This deck carries an indoor rover's drives, cells and electronics. Two a year. Datum: deck centre, underside, x forward, y left, mm. Allow 18 N, the whole rover with its prop, on one wheel.

Four gearmotors stand inboard of y ±48, their 5.4 shafts at x ±56, z −12. Toward x 0, each has a 4 mm peg 11 from its shaft and two M3 holes at 20.5, 17.5 apart. Wheels: 60 across, 30 wide, centred at y ±68.5.

M3 points: pillars (83, ±42), (−105.5, ±31.5); board (21, ±25.3), (−29, ±25.3); cell holders (±18, ±10.75); lidar (−81, ±18), (−44, 0); switch bracket (−107, ±13.5); camera hanger (122, ±6.6). A grommet for a 19 hole sits at x −96.5. The battery strap passes at x 57, y 14.5 and −21. Converters, 32 × 17 and 4 W each, lie at (±58, 37); a switch at (115, 55). Room: 280 × 160.

The deck has to hold four motors upright and everything else flat, so one 1.5 mm sheet of 5052 does both. It is laser-cut, and four flanges are bent down with their inner faces 96 apart, where the gearboxes bolt on. That saves four brackets.

Each flange runs from x 18.5 to 75 and hangs 24.5 deep, enough for the lower motor screw at z −20.75. With 18 N at the wheel, 20 mm out, the row of holes at shaft height sees at most 360 / (34 × 1.5² / 6) = 28 MPa, far below yield. Slots of 7 × 2 at the flange ends stop the bends from tearing. The four upper motor holes, at z −3.25, end only 0.05 below the bend, which would pull them oval if they were cut in the flat. So they are left out of the laser cutting and drilled 3.4 after bending, from outside, 17.5 above the lower ones. The model shows the finished deck with all its holes; these four are deleted from the flat pattern that goes to the laser.

The waist is 99 over the flanges, 4 clear of each wheel. Beyond the wheels, from x 91, the deck widens to 145, which gives the switch its place. The converters' heat spreads into the aluminium. T slots at x 57 take the strap.

The model, in build123d:

```python
"""Lower deck."""

from functools import cache
from build123d import *

M3_FREE = 3.4
WHEELBASE = 112
WHEEL_R = 30
TT_HOLE_X = 20.5
TT_HOLE_PITCH = 17.5
TT_PEG = 11
DECK_T, DECK_L, DECK_WAIST, DECK_W = 1.5, 253, 96, 145
WING_X, NOSE_KNEE = 91, (118, 45)
LOWER_Z = 42
PILLARS = [(83, 42), (83, -42), (-105.5, 31.5), (-105.5, -31.5)]
FLANGE_X, FLANGE_END, FLANGE_Z, FLANGE_OVAL = 18.5, 75, 17.5, 25.7
LOWER_TAB = 25
TAB_HOLES = [(0, 54), (6.8, 66.5), (-6.8, 66.5)]
NOSE_HOLE, LIDAR_HOLE, WIRE_HOLE_X, WIRE_HOLE_D = (122, 6.6), (81, 18), 96.5, 19
DECK_HOLES = [NOSE_HOLE, LIDAR_HOLE, (97, 48), (106.5, 56.8), (113.5, 45), (83, 42)]  # in each quarter
LOWER_HOLES = [(53, 40), (43, 19)]
T_SLOT_X, T_SLOT_Y, T_SLOT_L, T_SLOT_W, T_STEM = 57, 23.5, 20, 8, (8, 5)
LIDAR_NOSE = -44
LIDAR_BOLTS = [(-LIDAR_HOLE[0], LIDAR_HOLE[1]), (-LIDAR_HOLE[0], -LIDAR_HOLE[1]), (LIDAR_NOSE, 0)]
HOLDER_Y = 10.75
HOLDER_SCREW = 18
BOARD_X = -4
BOARD_HOLES = [(x, y) for x in (-25, 25) for y in (-25.3, 25.3)]
SWITCH_BOLT = (-107, 13.5)
UPRIGHT = (Align.CENTER, Align.MIN)


def quarters(*points):
    return [(sx * x, sy * y) for x, y in points for sx in (1, -1) for sy in (1, -1)]


def u_section(width, height, t):
    """A U standing on its web, bent at an inside radius of one thickness."""
    with BuildSketch() as section:
        RectangleRounded(width, 2 * height, 2 * t, align=UPRIGHT)
        with Locations((0, t)):
            RectangleRounded(width - 2 * t, 2 * height, t, align=UPRIGHT, mode=Mode.SUBTRACT)
        Rectangle(width, height, align=UPRIGHT, mode=Mode.INTERSECT)
    return section.sketch


def deck_plan(tab_width, tip_radius):
    """The deck's waist, winged bumpers, side tabs, slots and most of its holes."""
    knee_x, knee_y = NOSE_KNEE
    with BuildSketch() as plan:
        with BuildLine():
            nose = ThreePointArc((knee_x, -knee_y), (DECK_L / 2, 0), NOSE_KNEE)
            TangentArc(NOSE_KNEE, (WING_X, DECK_W / 2), tangent=nose % 1)
            TangentArc((knee_x, -knee_y), (WING_X, -DECK_W / 2), tangent=-(nose % 0))
            Line((WING_X, DECK_W / 2), (WING_X, -DECK_W / 2))
        make_face()
        fillet(plan.vertices().group_by(Axis.X)[0], tip_radius)
        mirror(about=Plane.YZ)
        Rectangle(2 * WING_X, DECK_WAIST)
        RectangleRounded(tab_width, DECK_W, 2.5)
        with Locations(*quarters(*DECK_HOLES), *[(x, s * y) for x, y in TAB_HOLES for s in (1, -1)], *PILLARS[2:]):
            Circle(M3_FREE / 2, mode=Mode.SUBTRACT)
        with GridLocations(2 * WIRE_HOLE_X, 0, 2, 1):
            Circle(WIRE_HOLE_D / 2, mode=Mode.SUBTRACT)
        with GridLocations(2 * 113.5, 0, 2, 1):  # bumper slots
            SlotOverall(62, 3, rotation=90, mode=Mode.SUBTRACT)
        for centre, end in zip(quarters((105, 48.8)), quarters((111.5, 37.3))):
            SlotCenterPoint(centre, end, 3.5, mode=Mode.SUBTRACT)
        with Locations(*quarters((T_SLOT_X, T_SLOT_Y))):
            Rectangle(T_SLOT_L, T_SLOT_W, mode=Mode.SUBTRACT)
        with Locations(*quarters((T_SLOT_X, T_SLOT_Y - (T_SLOT_W + T_STEM[1]) / 2))):
            Rectangle(*T_STEM, mode=Mode.SUBTRACT)
        with GridLocations(0, DECK_WAIST - 2, 1, 2):  # lead slots at the roots of the tabs
            Rectangle(14, 4, mode=Mode.SUBTRACT)
    return plan.sketch


HOLDER_SCREWS = quarters((HOLDER_SCREW, HOLDER_Y))
SWITCH_BOLTS = [(SWITCH_BOLT[0], s * SWITCH_BOLT[1]) for s in (1, -1)]


@cache
def make_lower_deck():
    """Its underside lies on z = 0; four flanges hang down for the gearmotors."""
    drop, axle, bend_y = LOWER_Z - FLANGE_Z, WHEEL_R - LOWER_Z, DECK_WAIST / 2 - DECK_T
    with BuildPart() as flanges:
        extrude(Plane((0, 0, DECK_T), (0, -1, 0), (1, 0, 0)) * u_section(DECK_WAIST + 2 * DECK_T, drop + DECK_T, DECK_T), amount=FLANGE_END, both=True)
        with BuildSketch(Plane.XZ):
            with GridLocations(FLANGE_X + FLANGE_END, 0, 2, 1):
                RectangleRounded(FLANGE_END - FLANGE_X, 2 * drop, 3)
            with Locations((0, axle)):
                with GridLocations(WHEELBASE, 0, 2, 1):
                    Circle(5, mode=Mode.SUBTRACT)
                with GridLocations(WHEELBASE - 2 * TT_PEG, 0, 2, 1):
                    Circle(2.25, mode=Mode.SUBTRACT)
                with GridLocations(WHEELBASE - 2 * TT_HOLE_X, TT_HOLE_PITCH, 2, 2):  # the upper ones are drilled after bending, not laser-cut
                    Circle(M3_FREE / 2, mode=Mode.SUBTRACT)
                with GridLocations(2 * FLANGE_OVAL, 0, 2, 1):
                    SlotOverall(8, 5.5, mode=Mode.SUBTRACT)
        extrude(amount=DECK_WAIST, both=True, mode=Mode.INTERSECT)
        Box(DECK_L, 2 * bend_y, 4 * DECK_T, mode=Mode.SUBTRACT)
    with BuildPart() as deck:
        with BuildSketch():
            add(deck_plan(LOWER_TAB, 5))
            with Locations(*quarters(((LOWER_TAB / 2 + FLANGE_END) / 2, DECK_WAIST / 2))):
                Rectangle(FLANGE_END - LOWER_TAB / 2, 2 * DECK_T, mode=Mode.SUBTRACT)
            with Locations(*quarters((FLANGE_END + 1, DECK_WAIST / 2), (FLANGE_X - 1, DECK_WAIST / 2))):  # bend reliefs
                SlotOverall(7, 2, rotation=90, mode=Mode.SUBTRACT)
            with Locations(*quarters(*LOWER_HOLES), *HOLDER_SCREWS, *SWITCH_BOLTS, *[(BOARD_X + x, y) for x, y in BOARD_HOLES], LIDAR_BOLTS[2]):
                Circle(M3_FREE / 2, mode=Mode.SUBTRACT)
        extrude(amount=DECK_T)
        add(flanges.part)
    return deck.part


result = make_lower_deck()
```
